Where a robot's harness enters or leaves a turning joint, something must hold it still so that only the free length twists. The same piece serves three such places.

- Seat: a flat face with two M3 threads, 12 mm apart. Datum: the line through them.
- The cable bore, inside its rounded mouth, begins 11.5 mm from that line at the tightest place; the holder must not overhang the bore.
- Bundles are 7 to 15 mm thick and are held by cable ties. At two places they run square away from the seat, at the third parallel to it.
- The M3 heads, 5.5 mm across, must be reached with a straight key.
- Beyond the hold, the harness twists up to 190° each way.
- No edge may cut the wires.
- 9,000 a year, inside a closed housing.

At 9,000 a year a small angle of sheet steel belongs in a progressive die, which pierces, trims, bends and cuts it off. DC01, 1.5 mm thick, bends well to an inside radius of 1.5 mm. Tumbling takes the burrs off before zinc plating, for the sake of the wires.

The upright's outer face stands 10.5 mm from the screw line, 1 mm short of the bore. Its inner face is at 9 mm, so the screw heads and a straight key have room beside the bend. The bracket is 22 mm wide, which gives the thickest bundle a flat face to lie on.

The upright is 31 mm high. Pairs of side notches at 9 and 25 mm keep a tie from slipping when the bundle runs along it. For a bundle that runs across, a 10 × 3 mm slot at 16 mm lets the tie pass through and over the top edge.

The model, in FreeCAD:

```python
"""Cable bracket."""

import math

import FreeCAD as App
import Part
from FreeCAD import Vector

BRACKET_T, BRACKET_W, BRACKET_HOLES, BRACKET_HEEL, BRACKET_REACH = 1.5, 22, 12, 5, 10.5
# height, ties, slots of a cable bracket: where its ties and its slots stand
UPRIGHTS = {"Cable bracket": (31, (9, 25), (16,)), "Long cable bracket": (48, (25, 42), (16, 34))}
BRACKET_BEND, BRACKET_NOTCH, BRACKET_SLOT = 1.5, (3, 5), (10, 3)  # for cable ties along and across: depth, width; length, width


def both(size):
    return -size, size


def slot(y, z, length, width):
    """A slot along y, cut from x = 0 out through the upright."""
    r = width / 2
    d = length / 2 - r
    a, b = Vector(0, y - d, z - r), Vector(0, y + d, z - r)
    c, e = Vector(0, y + d, z + r), Vector(0, y - d, z + r)
    outline = Part.Wire([
        Part.LineSegment(a, b).toShape(),
        Part.Arc(b, Vector(0, y + d + r, z), c).toShape(),
        Part.LineSegment(c, e).toShape(),
        Part.Arc(e, Vector(0, y - d - r, z), a).toShape(),
    ])
    return Part.Face(outline).extrude(Vector(BRACKET_REACH, 0, 0))


CLEARANCE = {2.5: 2.9, 3: 3.4, 4: 4.5, 5: 5.5, 6: 6.6, 8: 9, 10: 12}
height, ties, slots = UPRIGHTS["Cable bracket"]

inner, (notch_deep, notch_w) = BRACKET_REACH - BRACKET_T, BRACKET_NOTCH


def at(x, z):
    return Vector(x, -BRACKET_W / 2, z)


# Both bends share one centre
outer_bend = BRACKET_BEND + BRACKET_T
bend_x, bend_z = BRACKET_REACH - outer_bend, outer_bend
k = math.sqrt(0.5)

p1, p2 = at(-BRACKET_HEEL, 0), at(bend_x, 0)
p3, p4 = at(BRACKET_REACH, bend_z), at(BRACKET_REACH, height)
p5, p6 = at(inner, height), at(inner, bend_z)
p7, p8 = at(bend_x, BRACKET_T), at(-BRACKET_HEEL, BRACKET_T)
section = Part.Wire([
    Part.LineSegment(p1, p2).toShape(),
    Part.Arc(p2, at(bend_x + outer_bend * k, bend_z - outer_bend * k), p3).toShape(),
    Part.LineSegment(p3, p4).toShape(),
    Part.LineSegment(p4, p5).toShape(),
    Part.LineSegment(p5, p6).toShape(),
    Part.Arc(p6, at(bend_x + BRACKET_BEND * k, bend_z - BRACKET_BEND * k), p7).toShape(),
    Part.LineSegment(p7, p8).toShape(),
    Part.LineSegment(p8, p1).toShape(),
])
bracket = Part.Face(section).extrude(Vector(0, BRACKET_W, 0))

cuts = [slot(0, z, *BRACKET_SLOT) for z in slots]
cuts += [slot(y, z, 2 * notch_deep, notch_w) for y in both(BRACKET_W / 2) for z in ties]
cuts += [Part.makeCylinder(CLEARANCE[3] / 2, BRACKET_T + 2, Vector(0, y, -1)) for y in both(BRACKET_HOLES / 2)]

result = bracket.cut(cuts)
Part.show(result)
```
